A jet nozzle has to sit beside the cleaning head of a robot's arm, parallel to the head's axis, and come out for descaling with one screwdriver.

Datum: the head's flat side wall, at the height of the nozzle's collar. The nozzle's axis lies 14 mm out from the wall. Its barrel is 8 mm across and 44 mm long below an 11 mm collar, and its tip, which reaches 8 mm further, must stay clear below. The wall has two bosses with 2.3 mm pilot holes, 15 mm below the collar, 10 mm to each side of the nozzle's axis.

The jet works at 8 bar through a 1.2 mm hole and pushes back with less than 2 N, but the hose tugs at the nozzle whenever the wrist turns. Everything is wet with detergent. We build 60 robots a year, each with one nozzle.

The forces are small, so PA12 is strong enough, and printing suits sixty small blocks with holes in three directions.

The block measures 23 x 34 x 30 mm. The nozzle drops through an 8.3 mm bore until its collar rests on top, and 22 mm of barrel and tip stay free below. Two 3.3 mm holes, 20 mm apart, pass beside the bore for the screws into the head. About 4 mm of material remains between them and the nozzle.

To hold the barrel, two tapping screws enter from the narrow side, 16 mm apart in height, and press it against the far wall of the bore. Two points of pressure keep it parallel when the hose tugs. Their heads have recesses 6.2 mm wide and 2 mm deep, so the screws can be driven further as the plastic settles. Loosening these two frees the nozzle, while the block stays on the head.

CAD program (OpenSCAD, mm):

```openscad
// Nozzle clamp. Two screws in its side press the nozzle against the far wall of its bore; their heads stay 2 mm clear of their seats.
// The origin lies on the head's axis, 200 mm above the collar's seat, with z up; the head's side wall is the plane x = -24.

$fn = 96;
eps = 0.01;

HEAD_W = 48;
NOZZLE_AT = [-38, -6];
NOZZLE_D = 8;
CLAMP_Z = [-230, -200];
CLAMP_HALF = 17;

x = NOZZLE_AT[0];
y = NOZZLE_AT[1];
clamp_h = CLAMP_Z[1] - CLAMP_Z[0];
mid_z = (CLAMP_Z[0] + CLAMP_Z[1]) / 2;


module rounded(u0, u1, v0, v1, r) {
    offset(r) offset(delta = -r)
        translate([u0, v0]) square([u1 - u0, v1 - v0]);
}

module block(x0, x1, y0, y1, z0, z1, r) {
    translate([0, 0, z0])
        linear_extrude(z1 - z0) rounded(x0, x1, y0, y1, r);
}

// A hole that goes down the z axis
module drill(d, depth) {
    translate([0, 0, -depth]) cylinder(d = d, h = depth + 1);
}

module clamp_screws(x) {
    for (dy = [-10, 10])
        translate([x, y + dy, mid_z]) rotate([0, -90, 0]) children();
}

module nozzle_screws() {
    for (dz = [-8, 8])
        translate([x, y - CLAMP_HALF, mid_z + dz]) rotate([90, 0, 0]) children();
}


difference() {
    block(x - 9, -HEAD_W / 2, y - CLAMP_HALF, y + CLAMP_HALF, CLAMP_Z[0], CLAMP_Z[1], 3);
    translate([x, y - 0.15, CLAMP_Z[0] - eps])
        cylinder(d = NOZZLE_D + 0.3, h = clamp_h + 2 * eps);
    clamp_screws(x - 9) drill(3.3, -HEAD_W / 2 - x + 9 + eps);
    nozzle_screws() drill(2.3, CLAMP_HALF);
    nozzle_screws() drill(6.2, 2);
}
```
